This cap closes the rear of an 86 mm square stepper motor and carries its rear bearing. Sizes run from the face against the stator and from the motor's axis. 50,000 a year.

- Centre the bearing on the stator's 52.2 mm bore; the air gap is only 0.1 mm. The rotor starts 3.25 mm inside the bore.
- Bearing: 35 mm outside, from 0.5 to 11.5 mm deep, free to slide, 68 N radial. A spring washer behind it is 2 mm high as fitted and pushes up to 124 N.
- Winding and wiring fill a ring from 55.4 to 79.4 mm across, 77.5 at its deepest, 12.4 mm.
- Four M4 screws, 1.8 kN each, reach 11.8 mm in. Seen from the stator, one lies 25 mm right of the axis and 38.5 mm up; the others follow every quarter turn.
- A 33 mm wide cable cover sits 43 mm above the axis on two M3 screws, 22 mm apart, 5.5 mm behind the face and reaching 4.5 mm into the cap. A board's 10.4 mm wide tongue with four 1.8 mm cores tied to it, down to 13.2 mm deep, and a 12.6 mm wide keel enter between them.
- Bolt heads 10 mm across pass the corners, 34.8 mm from both centre lines.
- Depth at most 20 mm.

The cap needs thin walls, deep rooms and a few accurate seats, 50,000 times. Die-cast A380 gives the rooms, and only the seats are machined.

A 52.18 mm spigot enters the stator's bore by 2 mm, 1.25 mm short of the rotor. It is turned in the same holding as the 35.02 mm bearing pocket, so the two share an axis. The pocket is 13.5 mm deep: the bearing ends at 11.5 and the washer takes 2. A 3 mm floor makes the cap 16.5 mm deep.

Hub and spigot are separate rings with a groove between them, each a little over 2 mm thick at its top, which avoids a heavy lump in the casting. Inside faces have 2.5° of draft, outside faces 1°.

The M4 holes are cored 2.8 mm wide from both sides, with 2.5 mm of metal left between the cores. They are then drilled through at 3.3 mm and tapped, so the screws engage nearly three diameters. A milled pad takes the cover. The notch for the cores narrows from 13 to 12 mm toward the floor, so the core pulls straight out.

The model, in FreeCAD:

```python
"""Rear cap. Origin on the face that meets the stator; the rear face lies at z = -REAR_L."""

import FreeCAD as App
import Part
from FreeCAD import Vector
from math import cos, radians, sin, tan

FRAME = 86  # NEMA 34
BODY_L = 118
FRONT_L = 19
SHEET = 0.5
STATOR_SHEETS = 165  # nominal: the die gauges the strip and adds or drops sheets, so the stack's height holds within 0.25
STACK_L = STATOR_SHEETS * SHEET
REAR_AT = FRONT_L + STACK_L
REAR_L = BODY_L - REAR_AT
STATOR_W = 85.6
CHANNEL_W = 13.5  # corner channels that clear the mounting bolts
CHANNEL_R = 5.5
LOBE_R = 3.5
TIE_AT = (25, 38.5)
TIE_D = 4
TIE_PITCH = 0.7
OUTER_DRAFT, INNER_DRAFT = 1, 2.5
CAST_R, EDGE_R = 1, 0.8
STOCK = 0.5  # on faces that are machined
HOLLOW_D = 80.5
REAR_WALL = 3
SLEEVE_D, SLEEVE_BORE, SLEEVE_H = 53, 48, 2
SPIGOT_D, SPIGOT_RELIEF = 52.18, 0.5  # g6 in the stator's bore, which is honed to H6
HUB_D = 39.6
LEAD_IN = 0.5
POCKET_D = 35.02  # H7 for a 6202 bearing
LOBE_CORE_D, LOBE_CORE_DEPTH = 4, 12
NOTCH_W = 12
REAR_BEARING_AT = 102
COVER_AT, COVER_L, COVER_W = 97, 20, 33
COVER_SCREW_AT, COVER_SCREW_PITCH = 107, 22
COVER_SCREW_D = 3
COVER_SCREW_L = 8
QUARTERS = (0, 90, 180, 270)


def turned(point, angle):
    """A point of the plane, turned about the origin."""
    x, y = point
    a = radians(angle)
    return x * cos(a) - y * sin(a), x * sin(a) + y * cos(a)


def lean(height, angle):
    return height * tan(radians(angle))


TIE_HOLES = [turned(TIE_AT[::-1], a) for a in QUARTERS]
SPARE_HOLES = [turned(TIE_AT, a) for a in QUARTERS]
COVER_SCREW_SIDES = (-COVER_SCREW_PITCH / 2, COVER_SCREW_PITCH / 2)


def rounded(points, radii):
    """A closed wire through the points, each corner rounded by its radius; 0 keeps it sharp."""
    corners = []
    for k, p in enumerate(points):
        if not radii[k]:
            corners.append((p, p, p))
            continue
        u = (points[k - 1] - p).normalize()
        v = (points[(k + 1) % len(points)] - p).normalize()
        half = u.getAngle(v) / 2
        reach = radii[k] / tan(half)
        middle = p + (u + v).normalize() * (radii[k] / sin(half) - radii[k])
        corners.append((p + u * reach, middle, p + v * reach))
    edges = []
    for k, (start, middle, end) in enumerate(corners):
        edges.append(Part.LineSegment(corners[k - 1][2], start).toShape())
        if radii[k]:
            edges.append(Part.Arc(start, middle, end).toShape())
    return Part.Wire(edges)


def body_outline(grow, z):
    """The square of stator and caps, with its four corner channels."""
    half = STATOR_W / 2 + grow
    wall = half - CHANNEL_W
    points = [Vector(*turned(p, a), z) for a in QUARTERS for p in ((half, wall), (wall, wall), (wall, half))]
    return rounded(points, [LOBE_R + grow, CHANNEL_R - grow, LOBE_R + grow] * 4)


def revolved(points, rounds=(), radius=CAST_R):
    """A ring about z through the points (r, z), rounded at those listed by their number."""
    radii = [radius if k in rounds else 0 for k in range(len(points))]
    section = Part.Face(rounded([Vector(r, 0, z) for r, z in points], radii))
    return section.revolve(Vector(0, 0, 0), Vector(0, 0, 1), 360)


def drafted_block(width, y_min, y_max, top, bottom, draft):
    """A block centred on x = 0, sized at its top and narrowing downwards on all four sides."""
    wires = []
    for z in (top, bottom):
        d = lean(top - z, draft)
        x, y1, y2 = width / 2 - d, y_min + d, y_max - d
        wires.append(Part.makePolygon([Vector(-x, y1, z), Vector(x, y1, z), Vector(x, y2, z), Vector(-x, y2, z), Vector(-x, y1, z)]))
    return Part.makeLoft(wires, True, True)


def cap_sleeve(depth):
    """The centring sleeve as cast; the cap's face is at z = 0 and its floor at -depth."""
    top = SLEEVE_H + STOCK
    return revolved([(SLEEVE_BORE / 2 - lean(depth + top, INNER_DRAFT), -depth), (SLEEVE_D / 2 + lean(depth + top, INNER_DRAFT), -depth),
                     (SLEEVE_D / 2, top), (SLEEVE_BORE / 2, top)])


def cap_rooms(depth, hub_top, pocket_floor):
    """What the die's core leaves open: the hollow for the coil ends, the groove round the hub, and the bearing pocket."""
    top = SLEEVE_H + STOCK
    taper = lean(depth + top, INNER_DRAFT)
    hollow = revolved([(SLEEVE_D / 2, top), (SLEEVE_D / 2 + taper, -depth), (HOLLOW_D / 2 - lean(depth, INNER_DRAFT), -depth),
                       (HOLLOW_D / 2 + lean(top, INNER_DRAFT), top)], (1, 2))
    mouth, floor = POCKET_D / 2 - STOCK / 2, pocket_floor + STOCK
    middle = revolved([(0, top), (SLEEVE_BORE / 2, top), (SLEEVE_BORE / 2 - taper, -depth), (HUB_D / 2 + lean(hub_top + depth, INNER_DRAFT), -depth),
                       (HUB_D / 2, hub_top), (mouth, hub_top), (mouth - lean(hub_top - floor, INNER_DRAFT), floor), (0, floor)], (2, 3, 6))
    return [hollow, middle]


def cap_cuts(hub_top, pocket_floor):
    """What the lathe takes off in one holding: the face, the spigot and the bearing pocket."""
    top, spigot, pocket, clear = SLEEVE_H + 2 * STOCK, SPIGOT_D / 2, POCKET_D / 2, (SLEEVE_D + HOLLOW_D) / 4
    face = revolved([(FRAME, 0), (FRAME, top), (HUB_D / 2, top), (HUB_D / 2, SLEEVE_H), (spigot - LEAD_IN, SLEEVE_H), (spigot, SLEEVE_H - LEAD_IN),
                     (spigot, -SPIGOT_RELIEF), (clear, -SPIGOT_RELIEF), (clear, 0)])
    seat = revolved([(0, pocket_floor), (pocket, pocket_floor), (pocket, hub_top - LEAD_IN), (pocket + 2 * LEAD_IN, hub_top + LEAD_IN), (0, hub_top + LEAD_IN)])
    return [face, seat]


def lobe_cores(places, depth):
    """Blind cored holes that lighten the lobes."""
    r, length = LOBE_CORE_D / 2, depth + STOCK
    return [Part.makeCone(r, r - lean(length, INNER_DRAFT), length, Vector(x, y, STOCK), Vector(0, 0, -1)) for x, y in places]


REAR_DEPTH = REAR_L - REAR_WALL
REAR_HUB_TOP = REAR_AT - REAR_BEARING_AT + LEAD_IN
COVER_SCREW_Z = REAR_AT - COVER_SCREW_AT


def tap_cores(start, length):
    """Cored leads for the tapped holes of the tie screws."""
    r = (TIE_D - TIE_PITCH - STOCK) / 2
    return [Part.makeCone(r, r - lean(abs(length), OUTER_DRAFT), abs(length), Vector(x, y, start), Vector(0, 0, length)) for x, y in SPARE_HOLES]


def rear_cap_rooms():
    """All that the die's core leaves open, with the notch for the leads"""
    notch = drafted_block(NOTCH_W + 2 * lean(REAR_DEPTH, INNER_DRAFT), HOLLOW_D / 2 - NOTCH_W / 2, HOLLOW_D / 2 + NOTCH_W / 2,
                          STOCK, -REAR_DEPTH, INNER_DRAFT)
    return [*cap_rooms(REAR_DEPTH, REAR_HUB_TOP, -REAR_DEPTH), notch, *lobe_cores(TIE_HOLES, LOBE_CORE_DEPTH), *tap_cores(STOCK, 1 - REAR_L / 2)]


def rear_cap_casting():
    """The rear cap as it leaves the die, which parts at the face that meets the stator."""
    cap = Part.makeLoft([body_outline(lean(STOCK, OUTER_DRAFT), STOCK), body_outline(-lean(REAR_L, OUTER_DRAFT), -REAR_L)], True, True)
    cap = cap.makeFillet(EDGE_R, [e for e in cap.Edges if e.CenterOfMass.z < -REAR_L + 0.01])
    # pad for the cable cover
    pad = drafted_block(COVER_W, 0, FRAME / 2 + STOCK, STOCK, REAR_AT - COVER_AT - COVER_L, OUTER_DRAFT)
    cap = cap.fuse(pad).removeSplitter()
    # inside
    cap = cap.fuse(cap_sleeve(REAR_DEPTH)).removeSplitter()
    return cap.cut([*rear_cap_rooms(), *tap_cores(-REAR_L, REAR_L / 2 - 1)]).removeSplitter()


cap = rear_cap_casting()
cap = cap.cut(cap_cuts(REAR_HUB_TOP, -REAR_DEPTH)).removeSplitter()
# seat of the cover, milled, and its two M3 holes
cap = cap.cut(Part.makeBox(FRAME, 2 * STOCK, FRAME, Vector(-FRAME / 2, FRAME / 2, -FRAME / 2)))
cap = cap.cut([Part.makeCylinder(COVER_SCREW_D / 2, COVER_SCREW_L, Vector(x, FRAME / 2, COVER_SCREW_Z), Vector(0, -1, 0)) for x in COVER_SCREW_SIDES])
# M4 for the tie screws
cap = cap.cut([Part.makeCylinder(TIE_D / 2, REAR_L + 2, Vector(x, y, -REAR_L - 1)) for x, y in SPARE_HOLES])

result = cap.removeSplitter()
Part.show(result)
```
